Over a toy's sole goes the visible shoe, and it also has to hold down steel pins that lie in open-topped cradles of the sole. From the ankle pin (3 mm, 16 long), a 2 mm heel pin of the same length lies 8.4 mm behind; two 2 mm axles, 22 long, lie 15.7 mm lower, 30 mm ahead and 22 mm behind; a pawl's 2 mm pin, 10 long, lies 20.5 mm ahead and 9.7 mm lower. The pawl may lift only 12°, where its nose is 7.4 mm ahead of its pin and 5.2 mm above it. The sole's rim takes a shoe 78 mm long and 42 mm wide from 11 mm below the ankle. A leg 9 mm wide and 7 mm deep, with a link behind it, swings 11° each way. Three 2.3 mm tapping screws, 8 long, come up through the sole. Laces are glued on top with two 2.4 mm pegs, 7.5 mm to each side and 19.5 mm ahead of the ankle pin. A child may pull the shoe with 67 N; 400,000 a year.

The load comes from inside: a child who pulls the shoe drives the ankle pin up out of its cradle. So the upper is more than a cover. It is injection-moulded ABS, open below, with all its ribs along the mould's opening.

Blades close every cradle with 0.05 mm of play. Those over the ankle and heel pins are 1.7 mm thick, the rest 1.3 mm. Two screw bosses stand between these two pins, 11.4 mm to each side, and ribs tie the blades to them, so a wrench goes straight into the screws. A third boss is at the toe, and its rib stops the pawl at 12°.

The wall is 2.1 mm, because the moulded seams are 0.9 mm deep and must leave 1.2 mm. The toe cap is set 0.2 mm lower and the vamp over the instep 0.4 mm, so there the wall is 1.9 mm and 1.7 mm. The slot in the top is 10 mm wide and runs from 7.4 mm ahead of the ankle to 13.6 mm behind it, which clears leg and link over the full swing.

The model, in CadQuery:

```python
"""Shoe upper. The origin lies 20 mm below the middle of the ankle pin; x runs across the shoe, y toward the heel, z up."""

import math
import cadquery as cq

WALL = 1.5
RIB = 1.3
RIB_DRAFT = 0.6
PILOT_D = 1.8
BOSS_D = 4.8
SPIGOT = 1.2
PEG_D = 2.4
PIN_D = 2
PIN_L = 16
LEG_W = 9
LEG_DEPTH = 7
ANKLE_Z, ANKLE_RANGE, ANKLE_PIN = 20, 11, (3, 16)
HEEL_ARM = 8.4
SHOE_PLAN = [(0, -48.5), (8.5, -47), (15.5, -42), (19.8, -34.5), (21, -25), (20.2, -13), (18.6, 0), (17.9, 12.5), (15.8, 23), (9, 28.3), (0, 29.5)]  # the heel reaches back so far that it stands on a slope of 10 degrees
SHOE_ROWS = [(9, -48.5, 29.5, 1, 1), (16, -47.9, 29, 0.985, 0.985), (22, -46, 28.1, 0.96, 0.97), (27, -42, 27, 0.91, 0.95), (30.5, -35.5, 26, 0.83, 0.935), (33, -25.5, 25.2, 0.76, 0.915),
             (35.8, -17.5, 24.1, 0.73, 0.89), (39, -12.5, 22.5, 0.69, 0.85), (41.6, -9, 20.5, 0.62, 0.77), (43.3, -5, 17.5, 0.52, 0.64)]  # height, toe, heel, width of toe and of heel
VAMP = [(0, -56), (11, -55), (15, -49), (15.3, -38), (14, -27), (11.3, -18), (9.6, -10), (8, -3), (0, -1)]
TOE_CAP = [(0, -41.2), (7, -41.1), (13, -40.8), (19, -40.5), (25, -44), (22, -54), (0, -60)]
SEAM_W, SEAM_DEPTH, VAMP_STEP, TOE_STEP, SHOE_WALL = 0.9, 0.9, 0.4, 0.2, 2.1
DECK_Z, COLLAR, DECK_HOLE, DECK_HOLE_D = 39.5, (9.7, 15.5), (6.8, -3), 1.5
LACE_PEGS = [(-7.5, -19.5), (7.5, -19.5)]
SOLE_SCREWS = [((0, -41), 13), *[((s * 11.4, HEEL_ARM / 2), ANKLE_Z + 1.5) for s in (-1, 1)]]  # place, height of the seat; the rear pair stands between ankle and heel pin
ANKLE_BLADE = 1.7  # thickness of the blades over those pins
ROLLERS = [-30, 22]
ROLLER_Z = 4.3
ROLLER_HALF = 7
ROLLER_HUB_R = 3.5
AXLE_L = 22
PAWL, PAWL_ANGLE, PAWL_W, PAWL_PIN_L, PAWL_LIFT = (-20.5, 10.3), 78, 2.4, 10, 12  # a tooth lifts it 6 degrees, its stop lets it rise PAWL_LIFT


def sin(angle):
    return math.sin(math.radians(angle))


def cos(angle):
    return math.cos(math.radians(angle))


def tan(angle):
    return math.tan(math.radians(angle))


def both(half):
    """A closed outline from its half on +x."""
    return [*half, *[(-p[0], *p[1:]) for p in half[-2:0:-1]]]


def fade(t):
    """From 0 to 1 without a kink."""
    t = min(max(t, 0), 1)
    return t * t * (3 - 2 * t)


def level(loop, z=None):
    z = sum(p.z for p in loop) / len(loop) if z is None else z
    return [cq.Vector(p.x, p.y, z) for p in loop]


def heading(before, here, after):
    """The direction of a curve at the middle one of three points."""
    a, b = here - before, after - here
    if min(a.Length, b.Length) < 1e-9:
        return (a + b).normalized()
    return (a * (b.Length / a.Length) + b * (a.Length / b.Length)).normalized()


def inset(loops, wall, past=1):
    """The contours of a dome moved inward by wall: the first drops by past and the last stays level."""
    count, moved = len(loops[0]), []
    for k, loop in enumerate(loops):
        below, above = loops[max(k - 1, 0)], loops[min(k + 1, len(loops) - 1)]
        normals = [heading(loop[i - 1], p, loop[(i + 1) % count]).cross(heading(below[i], p, above[i])).normalized() for i, p in enumerate(loop)]
        if k == 0:
            hand = math.copysign(1, normals[0].dot(loop[0] - loop[count // 2]))
        moved.append([p - n * (wall * hand) for p, n in zip(loop, normals)])
    return [level(moved[0], loops[0][0].z - past), *moved[1:-1], level(moved[-1])]


def closed(loop, like):
    """A smooth closed wire through the points, paced as the points of like are spaced."""
    knots = [0]
    for a, b in zip(like, like[1:] + like[:1]):
        knots.append(knots[-1] + (b - a).Length)
    return cq.Wire.assembleEdges([cq.Edge.makeSpline(loop, periodic=True, parameters=knots)])


def evened(loops, count):
    """Contours at even steps on smooth curves through the given ones: a loft through uneven ones waves."""
    run = [0]
    for a, b in zip(loops, loops[1:]):
        run.append(run[-1] + sum((q - p).Length for p, q in zip(a, b)) / len(a))
    rates = [[(q - p) * (1 / (t1 - t0)) for p, q in zip(a, b)] for a, b, t0, t1 in zip(loops, loops[1:], run, run[1:])]
    slopes = [[(p * (t2 - t1) + q * (t1 - t0)) * (1 / (t2 - t0)) for p, q in zip(a, b)] for a, b, t0, t1, t2 in zip(rates, rates[1:], run, run[1:], run[2:])]
    slopes = [[p * 2 - q for p, q in zip(rates[0], slopes[0])], *slopes, [p * 2 - q for p, q in zip(rates[-1], slopes[-1])]]
    out = []
    for i in range(1, count):
        k = max(j for j in range(len(loops) - 1) if run[j] <= run[-1] * i / count)
        step = run[k + 1] - run[k]
        t = (run[-1] * i / count - run[k]) / step
        out.append([a + (b - a) * fade(t) + (p * (1 - t) - q * t) * (t * (1 - t) * step) for a, b, p, q in zip(loops[k], loops[k + 1], slopes[k], slopes[k + 1])])
    return [loops[0], *out, loops[-1]]


def lofted(loops, ruled=False):
    """A solid through the contours."""
    rows = loops if ruled else evened(loops, max(2 * len(loops), 20))
    return cq.Solid.makeLoft([closed(loop, loops[0]) for loop in rows], ruled)


def shrunk(outline, by):
    """A flat outline's points moved inward."""
    flat = [cq.Vector(p[0], p[1], 0) for p in outline]
    hand = math.copysign(1, sum(a.x * b.y - a.y * b.x for a, b in zip(flat, flat[1:] + flat[:1])))
    return [p + cq.Vector(0, 0, hand).cross(heading(flat[i - 1], p, flat[(i + 1) % len(flat)])) * by for i, p in enumerate(flat)]


def drafted(outline, z0, z1, draft, true_at, less=0):
    """A prism over a smooth outline, which it has (or lies less inside of) at the height true_at. It narrows upward, or widens if draft is negative."""
    return lofted([level(shrunk(outline, less + (z - true_at) * tan(draft)), z) for z in (z0, z1)], ruled=True)


def post(at, z0, z1, d):
    """A round post or hole, d across at z0, that widens toward z1."""
    return cq.Solid.makeCone(d / 2, d / 2 + (z1 - z0) * tan(RIB_DRAFT), z1 - z0, cq.Vector(at[0], at[1], z0), cq.Vector(0, 0, 1))


def block(x0, x1, y0, y1, z0, z1, draft=RIB_DRAFT, r=0):
    """A rib or pocket that has these sizes at z0 and widens toward z1; r rounds its corners."""
    x, y, ends = (x0 + x1) / 2, (y0 + y1) / 2, []
    for z, grow in ((z0, 0), (z1, abs(z1 - z0) * tan(draft))):
        w, h = abs(x1 - x0) / 2 + grow, abs(y1 - y0) / 2 + grow
        wire = cq.Wire.makePolygon([cq.Vector(x + i * w, y + j * h, z) for i, j in ((-1, -1), (1, -1), (1, 1), (-1, 1))], close=True)
        ends.append(wire.fillet2D(r + grow, wire.Vertices()) if r else wire)
    return cq.Solid.makeLoft(ends, True)


def height(solid, x, y):
    """The top of a solid over a point."""
    line = cq.Edge.makeLine(cq.Vector(x, y, 0), cq.Vector(x, y, 60))
    return max(v.Z for v in line.intersect(solid).Vertices())


def pilot(at, z0, z1):
    """The hole that a tapping screw cuts its thread in, with a lead-in at z0."""
    profile = [(0, z0 - 0.2), (PILOT_D / 2 + 0.4, z0 - 0.2), (PILOT_D / 2, z0 + 0.4), (PILOT_D / 2 - (z1 - z0) * tan(RIB_DRAFT), z1), (0, z1)]
    return cq.Workplane("XZ", origin=(at[0], at[1], 0)).polyline(profile).close().revolve(360, (0, 0, 0), (0, 1, 0)).val()


def above(z):
    """Everything above a level."""
    return cq.Solid.makeBox(400, 400, 100, cq.Vector(-150, -100, z))


def shoe_skin(wall=0, past=0):
    (_, toe), (_, heel), loops = SHOE_PLAN[0], SHOE_PLAN[-1], []
    along = lambda y: (y - toe) / (heel - toe)
    for z, front, back, wide, slim in SHOE_ROWS:
        loops.append([cq.Vector(x * (wide + (slim - wide) * fade(along(y) * 1.6 - 0.3)), front + (back - front) * along(y), z) for x, y in both(SHOE_PLAN)])
    return lofted(inset(loops, wall, past) if wall else loops)


def collar(wall=0):
    return block(-COLLAR[0] - wall, COLLAR[0] + wall, -20, COLLAR[1] + wall, DECK_Z - wall, 50, 4, 5 + wall)


def leg_slot():
    """The leg meets its front end and the heel link its rear end when a hand wrenches the shoe."""
    sweep = (DECK_Z - ANKLE_Z) * tan(ANKLE_RANGE)
    return block(-LEG_W / 2 - 0.5, LEG_W / 2 + 0.5, -LEG_DEPTH / 2 / cos(ANKLE_RANGE) - sweep, HEEL_ARM + 1.4 + sweep, DECK_Z + 0.5, DECK_Z - 2)


def cradles():
    """Where the sole carries a steel pin: (from x, to x, y, z, diameter)."""
    return [*[(ROLLER_HALF + 0.3, AXLE_L / 2, y, ROLLER_Z, PIN_D) for y in ROLLERS], (PAWL_W / 2 + 0.3, PAWL_PIN_L / 2, *PAWL, PIN_D),
            (LEG_W / 2 + 0.3, ANKLE_PIN[1] / 2, 0, ANKLE_Z, ANKLE_PIN[0]), (LEG_W / 2 + 0.3, PIN_L / 2, HEEL_ARM, ANKLE_Z, PIN_D)]


def hold_downs():
    """Blades of the upper that close the cradles of the sole: (from x, to x, y, height of the pin's top, thickness)."""
    return [(x0 + 0.55, x1 - 0.15, y, z + d / 2, ANKLE_BLADE if z == ANKLE_Z else RIB) for x0, x1, y, z, d in cradles()]


def blade_ties():
    """Ribs from the rear bosses to the blades over ankle and heel pin: a wrench on the shoe goes straight into the screws.."""
    ties = []
    for (x, y), seat in SOLE_SCREWS[1:]:
        for pin in (0, HEEL_ARM):
            run = cq.Vector(math.copysign(ANKLE_PIN[1] / 2 - 1.2, x) - x, pin - y, 0)
            place = cq.Location(cq.Plane(origin=(x, y, 0), xDir=run, normal=(0, 0, 1)))
            ties.append(block(0, run.Length, -RIB / 2, RIB / 2, seat + SPIGOT + 0.3, 46).moved(place))
    return ties


def pawl_tip():
    """From the pawl's pin."""
    return cq.Vector(ROLLERS[0] - PAWL[0], ROLLER_Z - PAWL[1], 0) + cq.Vector(cos(PAWL_ANGLE), sin(PAWL_ANGLE), 0) * (ROLLER_HUB_R + 0.3)


def pawl_nose():
    """Its top corner."""
    return cq.Vector(pawl_tip().x + 0.4, 3.6, 0)


def pawl_stop():
    """A rib from the toe's boss over the pawl's nose: however the figure lies, the pawl stays far short of tipping over.."""
    nose = pawl_nose()
    y = PAWL[0] + nose.x * cos(PAWL_LIFT) + nose.y * sin(PAWL_LIFT)
    z = PAWL[1] - nose.x * sin(PAWL_LIFT) + nose.y * cos(PAWL_LIFT)
    return block(-RIB / 2, RIB / 2, SOLE_SCREWS[0][0][1], y + 2.5, z, 46)


def group(shapes):
    """Several shapes on one workplane."""
    return cq.Workplane("XY").newObject(shapes)


base = SHOE_ROWS[0][0]
skin = shoe_skin()

room = cq.Workplane(obj=shoe_skin(SHOE_WALL, 1)).cut(group([
    collar(WALL), above(DECK_Z + 0.5), pawl_stop(), *[post(at, seat, 46, BOSS_D) for at, seat in SOLE_SCREWS], *blade_ties(),
    *[block(s * x0, s * (24 if z < base else x1), y - t / 2, y + t / 2, max(z + 0.05, base), 46) for x0, x1, y, z, t in hold_downs() for s in (1, -1)],
]))

vamp = (
    cq.Workplane(obj=shoe_skin(VAMP_STEP))
    .intersect(group([drafted(both(VAMP), 5, 50, 1, 30, SEAM_W)]))
    .cut(group([drafted(both(TOE_CAP), 4, 51, -1, 30, -SEAM_W)]))
)
toe_cap = cq.Workplane(obj=shoe_skin(TOE_STEP)).intersect(group([drafted(both(TOE_CAP), 5, 40, 1, 30)]))
quarters = cq.Workplane(obj=skin).cut(group([drafted(both(VAMP), 5, 50, -1, 30)]))

upper = (
    cq.Workplane(obj=shoe_skin(SEAM_DEPTH))
    .union(group([vamp.val(), toe_cap.val(), quarters.val()]))
    .cut(group([room.val(), collar()]))
    .union(group([block(s * (x0 + 0.05), s * x1, y - t / 2 + 0.05, y + t / 2 - 0.05, z + 0.05, base + 0.5) for x0, x1, y, z, t in hold_downs() if z < base for s in (1, -1)]))
    .cut(group([
        leg_slot(), *[pilot(at, seat, height(skin, *at) - 3.2) for at, seat in SOLE_SCREWS], *[post(at, 29, 40, PEG_D + 0.05) for at in LACE_PEGS],
        *[post((s * DECK_HOLE[0], DECK_HOLE[1]), DECK_Z - 2, DECK_Z + 0.5, DECK_HOLE_D) for s in (1, -1)],
    ]))
)

result = upper
```
